An electric screwdriver stops at a set torque because the ring gear of its planetary stage breaks loose. This is that gear.

Heights are from the gear case's floor:
- Train: module 0.4, sun of 18 teeth, three planets of 21 teeth on 7.8 mm radius. The planets stand from 6.2 to 12.2 mm, above a carrier 22 mm across.
- The gear turns in a 30 mm bore, under a hard flat race at 12.4 mm.
- Three 3 mm balls, evenly spaced on 13 mm radius, press up through the floor with 4 to 33 N together. Holding, their centres are 0.5 mm below the floor; they can sink 0.8 mm.
- It must slip at 0.05 to 0.43 N m, friction aside, according to that force.
- A Hall sensor at 12.5 mm radius, 30 degrees from one ball and 0.3 mm above the gear, must notice the slip.
- Greased for life; 400 a year.

With 18 and 21 teeth inside it, the ring needs 18 + 2 x 21 = 60 teeth. Its torque limit comes from three V notches in the lower face. Their flanks stand at 45 degrees, so the turning force equals the balls' push: 33 x 0.013 = 0.43 N m, and 0.05 at 4 N. They are 1.43 mm deep, which seats the balls at the height asked for.

Three like notches in the upper face serve the sensor. One lies under it while the gear holds, and solid steel moves in as soon as it slips.

The ring is 12.2 mm long, with 0.2 mm of end play. Its teeth run right through so that a broach can cut them, and their 23.3 mm tip circle clears the carrier. Balls and race would wear soft steel, so I use 42CrMo4, nitrided 0.1 mm deep. The outside is ground to 29.92 mm, to run freely in the bore.

The model, in build123d:

```python
"""Ring gear. Three balls in its lower notches hold it until the set torque presses them down; the sensor then sees the upper ones pass. The gear case's floor lies at z = 392"""

import math
from build123d import *

SIDES = (-1, 1)
CUT = Mode.SUBTRACT
UP = (0, 0, 1)
RIGHT = (1, 0, 0)
REAR = (0, 1, 0)
ON_BASE = (Align.CENTER, Align.CENTER, Align.MIN)
MODULE = 0.4
BACKLASH = 0.03
RING_TEETH = 60
THIRDS = (0, 120, 240)
RING_D = 30
RING_PLAY = 0.08
RING_Z = (392.2, 404.4)
BALL_D = 3
BALL_R = 13
BALL_Z = 391.5
NOTCH_DEPTH, RING_NOTCHES = round(BALL_Z + BALL_D / math.sqrt(2) - RING_Z[0], 2) + 0.01, (60, 30)  # the first notch below and above


def polar(radius, angle):
    return radius * math.cos(math.radians(angle)), radius * math.sin(math.radians(angle))


def facing(point, way):
    """A place at point whose z runs along way, with its x level."""
    return Plane(point, RIGHT if abs(way[0]) < 1e-9 else Vector(UP).cross(Vector(way)), way).location


def across(axis, at):
    """The sketch plane across an axis. Its coordinates are y, z across X; x, z across Y; x, y across Z."""
    return {"X": Plane.YZ.offset(at), "Y": Plane.XZ.offset(-at), "Z": Plane.XY.offset(at)}[axis]


def rounds(axis, span, d, centres=((0, 0),), mode=Mode.ADD):
    way = {"X": RIGHT, "Y": REAR, "Z": UP}[axis]
    with Locations([facing(across(axis, min(span)).from_local_coords(c), way) for c in centres]):
        Cylinder(d / 2, abs(span[1] - span[0]), align=ON_BASE, mode=mode)


def gear(plane, module, teeth, backlash, tip=1.0, root=1.25):
    """A sketch of involute teeth at 20 degrees, with a tooth on its x axis."""
    pitch_r, angle = module * teeth / 2, math.radians(20)
    base_r, tip_r, root_r = pitch_r * math.cos(angle), pitch_r + tip * module, pitch_r - root * module

    def flank(r, side, tooth):
        roll = math.acos(min(base_r / r, 1))
        half = (math.pi * module / 2 - backlash) / (2 * pitch_r) + math.tan(angle) - angle - math.tan(roll) + roll
        return polar(r, 360 * tooth / teeth + side * math.degrees(half))

    start_r = max(base_r, root_r)
    with BuildSketch(plane) as sketch:
        with BuildLine():
            for k in range(teeth):
                for s in SIDES:
                    ThreePointArc(*(flank(r, s, k) for r in (start_r, (start_r + tip_r) / 2, tip_r)))
                    if root_r < base_r:
                        Line(flank(root_r, s, k), flank(base_r, s, k))
                ThreePointArc(flank(tip_r, -1, k), flank(tip_r, 0, k), flank(tip_r, 1, k))
                ThreePointArc(flank(root_r, 1, k), flank(root_r, 0, k + 0.5), flank(root_r, -1, k + 1))
        make_face()
    return sketch.sketch


def ring_teeth():
    return gear(across("Z", RING_Z[0]), MODULE, RING_TEETH, -BACKLASH, tip=1.25, root=0.9)


side = NOTCH_DEPTH * math.sqrt(2)
with BuildPart() as part:
    rounds("Z", RING_Z, RING_D - RING_PLAY)
    extrude(ring_teeth(), RING_Z[1] - RING_Z[0], mode=CUT)
    with Locations([Rot(0, 0, first + a) * Pos(BALL_R, 0, z) * Rot(45, 0, 0) for first, z in zip(RING_NOTCHES, RING_Z) for a in THIRDS]):
        Box(2 * BALL_D, side, side, mode=CUT)

result = part.part
```
